This part carries the guide bar of a hydraulic chain saw and swings with it through the cut. All positions are from the swing axis, with the bar pointing along x.

It sits on the flat end of a 186 mm hub that has five M10 threads on a 166 mm circle, at 60, 120, 180, 240 and 300 degrees. In the middle, a bush flange of 130 mm diameter and a retaining ring must stay free. The bar's carriage, 76 mm along x and 72 across, passes up through the part at x = 151 and slides 16 mm in all to tension the chain. Its guide hangs below on four M8 screws at x = 121 and 181, 52 mm to each side. The bark of the thickest trunk comes within 240 mm of the axis, beside the cut. The swing torque is 860 Nm at either end of the swing and up to 1,200 Nm midway. 25 a year.

The bark at 240 mm rules the outline. I cut the far end to a 215 mm radius about the swing axis, so 25 mm stays free at every angle of the cut.

The part is a 15 mm S355 plate: a disc of 100 mm radius on the hub, running out into a tongue 124 mm wide. A 134 mm hole clears the bush flange. The carriage slides in a window of 96 × 76 mm, which is its own size plus the 16 mm travel and 2 mm at each side.

The window leaves two strips, 24 mm wide. The 1,200 Nm puts them in push and pull, 100 mm apart: 12 kN each, or 50 MPa beside the M8 threads. So 15 mm is ample, and leaves those screws enough thread.

Five 11 mm holes take the M10 screws. Laser cutting gives the whole shape; only the M8 holes are drilled and tapped.

CAD program (OpenSCAD, mm):

```openscad
// Bar holder.

$fn = 360;

BUSH_FLANGE = 130;
CLEAR_10 = 11;  // clearance hole
SWING_HUB = 200;
HOLDER_T = 15;
HOLDER_PCD = 166;
HOLDER_ANGLES = [60, 120, 180, 240, 300];
HOLDER_REACH = 215;  // the bark of a 610 mm trunk lies 240 from the axis
TENSION_PIN = 151;
TENSIONER_SCREWS = [for (x = [-30, 30], y = [-52, 52]) [TENSION_PIN + x, y]];
CARRIAGE = [76, 72];
TENSION_STROKE = 16;

NECK_X = 125;  // the flanks of the hub meet the arm here
ARM_W = 124;
NECK_R = 40;
eps = 0.01;

HOLDER_SCREWS = [for (angle = HOLDER_ANGLES) HOLDER_PCD / 2 * [cos(angle), sin(angle)]];


module rounded_rectangle(size, r) {
    offset(r = r)
        square([size[0] - 2 * r, size[1] - 2 * r], center = true);
}


// Round holes for the sketch.
module holes(d, places) {
    for (p = places)
        translate(p)
            circle(d = d);
}


module outline() {
    offset(r = -NECK_R) offset(delta = NECK_R)
        union() {
            hull() {
                circle(d = SWING_HUB);
                translate([NECK_X - eps, -ARM_W / 2])
                    square([eps, ARM_W]);
            }
            translate([0, -ARM_W / 2])
                square([HOLDER_REACH, ARM_W]);
        }
}


linear_extrude(HOLDER_T)
    difference() {
        intersection() {
            outline();
            circle(HOLDER_REACH);  // all that swings beside the kerf stays inside this circle
        }
        holes(BUSH_FLANGE + 4, [[0, 0]]);
        holes(CLEAR_10, HOLDER_SCREWS);
        holes(8, TENSIONER_SCREWS);
        translate([TENSION_PIN, 0])  // the carriage slides in this window
            rounded_rectangle([CARRIAGE[0] + TENSION_STROKE + 4, CARRIAGE[1] + 4], 6);
    }
```
